Carries a camera beside an upright on a robot's tool; 60 a year.

- The upright is a 20 x 20 mm profile with a 6 mm slot in each face. Datum: its axis, at its foot.
- M4 slot nuts can sit anywhere in the slots.
- The camera is 34 mm wide, 23 deep and 68 high, from 194 to 262 mm up. Four M3 threads in its back lie 20 mm apart across and at heights of 208 and 226 mm. Their middle is 32 mm to the left of the axis. It looks straight down.
- Camera and plugs weigh about 0.2 kg, and the cables may tug with 20 N.
- The camera must keep its direction after a knock.

The camera hangs to one side of the upright, so a tug on its cables tries to twist the bracket round the profile. Screws in one face alone would resist that only by their pull, 10 mm from the face's edge. I therefore bend the plate round the corner, so it also holds the flank.

It is 3 mm 5052, which bends without cracking, laser cut with one bend. The front plate lies on the upright and runs 50 mm to the left of its axis, behind the camera's whole width.

The bend's inner radius is 4 mm, so the cheek stands 4 mm off the flank. A spacer fills that gap under its M4 screw. A second hole in the cheek is spare.

The main plate is 50 mm high and takes both rows of screws. Below it, on the camera's side, a tab goes down another 12 mm, with two 6 mm holes for cable ties.

The model, in CadQuery:

```python
"""Camera bracket. The upright's axis stands at x = 30, y = -86, with its foot at z = 0; the camera is on the -y side, and left is -x."""

import cadquery as cq

CLEAR = {3: 3.4, 4: 4.5}
POST_X, POST_Y, POST_W = 30, -86, 20  # 20 x 20 profile
CAMERA_X, CAMERA_BOLT_X, CAMERA_BOLT_Z = -2, 10, (208, 226)

# Camera bracket
t, r = 3, 4
x0, cheek = -20, -66
z0, z1, tab = 184, 234, 172
bolt_z = (196, 222)
cheek_z, spare_y = 212, -73

CAMERA_BACK = POST_Y - POST_W / 2 - t
CHEEK_X = POST_X + POST_W / 2 + r + t

CAMERA_BOLTS = [(CAMERA_X + side * CAMERA_BOLT_X, z) for side in (-1, 1) for z in CAMERA_BOLT_Z]
CABLE_TIE_HOLES = [(CAMERA_X + side * CAMERA_BOLT_X, tab + 8) for side in (-1, 1)]
CHEEK_HOLES = [(y, cheek_z) for y in (POST_Y, spare_y)]  # into the post's flank, and a spare one behind it

front = cq.Workplane("XZ", origin=(0, CAMERA_BACK, 0))
side_plane = cq.Workplane("YZ", origin=(CHEEK_X, 0, 0))

bent_sheet = (
    cq.Workplane("XY", origin=(0, 0, z0))
    .moveTo(x0, CAMERA_BACK)
    .lineTo(CHEEK_X - t - r, CAMERA_BACK)
    .tangentArcPoint((CHEEK_X, CAMERA_BACK + t + r), relative=False)
    .lineTo(CHEEK_X, cheek)
    .lineTo(CHEEK_X - t, cheek)
    .lineTo(CHEEK_X - t, CAMERA_BACK + t + r)
    .tangentArcPoint((CHEEK_X - t - r, CAMERA_BACK + t), relative=False)
    .lineTo(x0, CAMERA_BACK + t)
    .close()
    .extrude(z1 - z0)
)

cable_tab = (
    cq.Workplane("XY", origin=(x0, CAMERA_BACK, tab))
    .box(POST_X - POST_W / 2 - x0, t, z0 - tab, centered=False)
    .faces("<Z")
    .edges("|Y")
    .fillet(3)
)

bracket = (
    bent_sheet.union(cable_tab)
    .copyWorkplane(front)
    .pushPoints([(POST_X, z) for z in bolt_z])
    .hole(CLEAR[4], t)
    .pushPoints(CAMERA_BOLTS)
    .hole(CLEAR[3], t)
    .pushPoints(CABLE_TIE_HOLES)
    .hole(6, t)
    .copyWorkplane(side_plane)
    .pushPoints(CHEEK_HOLES)
    .hole(CLEAR[4], t)
)

result = bracket
```
